Torque reaches a food grater's cutter drum through this piece, which must also hold the drum in its housing, come out by hand for washing, and protect the gears: it carries 18 N m when the motor's overload stop acts, and must break before 35 N m. Forward from the drive shaft's front face, the shaft's socket runs 15 mm back with 18 pointed splines, 17 mm over tips and 14.3 mm over roots; the housing's 21.1 mm bearing bore starts at 5.2 mm, and the drum's hub at 5.3 mm, with matching splines for 12.5 mm and then a 13.6 mm bore that ends at 34 mm inside the drum, open to the user's fingers. It meets juice, and 50,000 a year are needed besides spares.

The piece is a fuse, so its strength must sit between 18 and 35 N m. Acetal, moulded along the axis, suits that, and also the snap arms and the wet. The barbs stand 0.8 mm proud of the arms, with square backs that would lock in the tool, so two side slides must form the arms' outsides behind them. The slides must also form the front splines' grooves in line with the barbs, as these are cut to a 7.0 mm radius and the barbs reach 7.4 mm.

Between shaft and flange only the hollow neck carries torque, with a 7.0 mm root radius and a 4.1 mm bore radius. It should twist off at about 2π/3 x (7.0³ - 4.1³) x 57 MPa = 33 N m. That is close to the limit and needs a test. At 18 N m the shear stress is about 38 MPa.

The rear splines taper to 12.2 mm over their tips at the end, less than the socket's 14.3 mm, so they enter from any angle. A 25.4 mm flange bears on the housing behind the bearing bore, so the drum can't slide forward. Two arms pass through the hub, and their barbs overlap its front edge by 0.6 mm. They stick out 12 mm beyond the hub so that fingers can pinch them. A web closes the bore to juice.

The model, in CadQuery:

```python
"""Spindle. Drives the drum both ways, and twists off in a jam before a gear does. Pinching its arms together frees it and the drum for washing.

z runs forward along the drive's axis, and the drive shaft's front face is at z = 116."""

from math import cos, radians, sin
import cadquery as cq

JOURNAL_D = 21
JOURNAL_END = 121.2
RUNNING_PLAY = 0.2
BOSS_Z = 150
BOSS_BORE = 13.6
SPLINES = 18
SPLINE_R = (8.3, 7)
SPLINE_L = 11
SPINDLE_END, SPINDLE_BORE, ARM_W, ARM_END, BARB = 102, 8.2, 6.4, 162, 0.6


def polar(r, angle, z=0):
    return cq.Vector(r * cos(radians(angle)), r * sin(radians(angle)), z)


def revolved(*points):
    """A solid turned about z, through corners (r, z) or (r, z, rounding)."""
    corners = [p[:2] for p in points]
    sketch = cq.Sketch().polygon(corners + corners[:1])
    for r, z, rounding in (p for p in points if len(p) == 3):
        sketch = sketch.vertices(cq.selectors.NearestToPointSelector((r, z, 0))).fillet(rounding).reset()
    return cq.Workplane("XZ").placeSketch(sketch).revolve(360, (0, 0, 0), (0, 1, 0))


def spline_corners(z, grow):
    return [polar(SPLINE_R[k % 2] * (1 + grow / SPLINE_R[0]), k * 180 / SPLINES, z) for k in range(2 * SPLINES)]


def splines(*stations):
    """The coupling's pointed teeth, through heights and how much larger they are at each."""
    wires = [cq.Wire.makePolygon(spline_corners(*station), close=True) for station in stations]
    return cq.Workplane(obj=cq.Solid.makeLoft(wires, True))


flange, front, hole = JOURNAL_END - RUNNING_PLAY - 3, JOURNAL_END - RUNNING_PLAY, SPINDLE_BORE / 2
root, catch, arm = front + SPLINE_L, BOSS_Z + RUNNING_PLAY, BOSS_BORE / 2 - RUNNING_PLAY

arms = revolved(
    (0, root - 1), (arm, root - 1), (arm, catch), (BOSS_BORE / 2 + BARB, catch), (BOSS_BORE / 2 + BARB, catch + 0.8),
    (arm - 0.1, catch + 4.5), (arm - 0.2, ARM_END, 1), (0, ARM_END),
).intersect(
    cq.Workplane("XY", origin=(0, 0, root - 1)).rect(JOURNAL_D, ARM_W).extrude(ARM_END - root + 1, taper=0.6)
)

spindle = (
    splines((SPINDLE_END, -2.2), (flange - SPLINE_L, -0.2), (flange, 0))  # its pointed end turns the drum into line
    .union(revolved((0, flange), (JOURNAL_D / 2 + 2.1, flange, 0.8), (JOURNAL_D / 2 + 2.2, front), (0, front)))
    .union(splines((front, 0), (root - 1, -0.2), (root + 1, -1.4)))
    .union(arms)
    .cut(revolved((0, SPINDLE_END), (hole + 0.15, SPINDLE_END), (hole, flange + 0.4, 1), (0, flange + 0.4)))
    .cut(revolved((0, front - 0.4), (hole, front - 0.4, 1), (hole + 0.4, ARM_END), (0, ARM_END)))
)

result = spindle
```
